We need the hinge pin for a passive ankle joint, 100 a year.

A forked aluminium bracket on the foot holds it. The fork is 27 wide outside with a gap of 14.3, and both cheeks are bored 12. Between them sits a leg strut, 14 wide over the flanges of its two PTFE-lined bushes, which have a bore of 12.04. The strut swings up to 20° each way at every step and must stay free.

With the wearer's weight on the forefoot, the strut loads the pin with 4.3 kN across its axis and tilts it with 70 Nm, because the foot's middle lies 70 to one side. On the inner side a heel cup stands 8.5 from the fork, but it can be taken off for fitting. The outer side has 10 free. The pin must not work its way out, and must come out with hand tools when the bushes wear. Indoor use, wiped down with disinfectant.

The pin is a short beam between two cheeks. Each takes half of the 4.3 kN, and the tilt adds 70 / 0.0207 = 3.4 kN to one of them. At about 6.5 mm from cheek to bush the pin sees 36 Nm. Over 168 mm³ that is about 210 MPa. The pin is of stainless 1.4542, which yields above 700 MPa and needs no coating. It is turned from bar already age-hardened, so nothing distorts after machining. Quenched and tempered 42CrMo4 would carry the load easily too, but blackening hardly stops rust once disinfectant has washed out its oil, and a rusty shank would wear the bushes' lining and stick in the fork.

The shank is 11.97, a running fit in both bores and bushes. A flat head, 15 across and only 1.5 thick, sits on the inner side and stays well clear of the heel cup.

The other end is tapped M5, 11 deep, for a screw and a wide washer. The shank is 27.1 long for a fork of 27. The washer therefore clamps on the pin's end, and the cheeks are never squeezed onto the strut. The thread takes only (5 / 12)⁴, or 3%, off the pin's bending strength. The strut's swing could work the screw loose, so it goes in with medium threadlocker.

The pin turns freely in the fork, and a plain round head would give no tool a hold: the pin would spin with the screw, which could be neither tightened nor undone properly. The head therefore has a screwdriver slot across its face, 2 wide and 1 deep, which leaves 0.5 of the head under it. With the heel cup off, a screwdriver holds the pin there while a key turns the screw.

The part in OpenSCAD (millimetres):

```openscad
// Ankle pin, turned from age-hardened stainless steel 1.4542.

$fn = 96;
eps = 0.01;

PITCH = 0.8;  // M5
LEAD_IN = 0.5;
PILOT_PLAY = 0.03;
SLIDE_PLAY = 0.1;
ANKLE_W = 27;
PIN_D = 12;
PIN_L = ANKLE_W + SLIDE_PLAY;
PIN_HEAD = [15, 1.5];  // diameter and height
HEAD_SLOT = [2, 1];  // width and depth; a screwdriver holds the pin here while its screw is turned
PIN_THREAD = 11;

// A hole down from a face at height z.
module drill(z, d, depth) {
    translate([0, 0, z - depth])
        cylinder(d = d, h = depth + eps);
}

module tap_blind(z, d, depth) {
    drill(z, d - PITCH, depth + 2 * PITCH);
    drill(z, d, depth);
}

module ankle_pin_section() {
    r = (PIN_D - PILOT_PLAY) / 2;
    head_r = PIN_HEAD[0] / 2;
    polygon([
        [0, -PIN_HEAD[1]],
        [head_r - LEAD_IN, -PIN_HEAD[1]],
        [head_r, -PIN_HEAD[1] + LEAD_IN],
        [head_r, 0],
        [r, 0],
        [r, PIN_L - LEAD_IN],
        [r - LEAD_IN, PIN_L],
        [0, PIN_L]
    ]);
}

module pin() {
    difference() {
        rotate_extrude() ankle_pin_section();
        tap_blind(PIN_L, 5, PIN_THREAD);
        translate([0, 0, -PIN_HEAD[1]])
            cube([2 * PIN_HEAD[0], HEAD_SLOT[0], 2 * HEAD_SLOT[1]], center = true);
    }
}

pin();
```
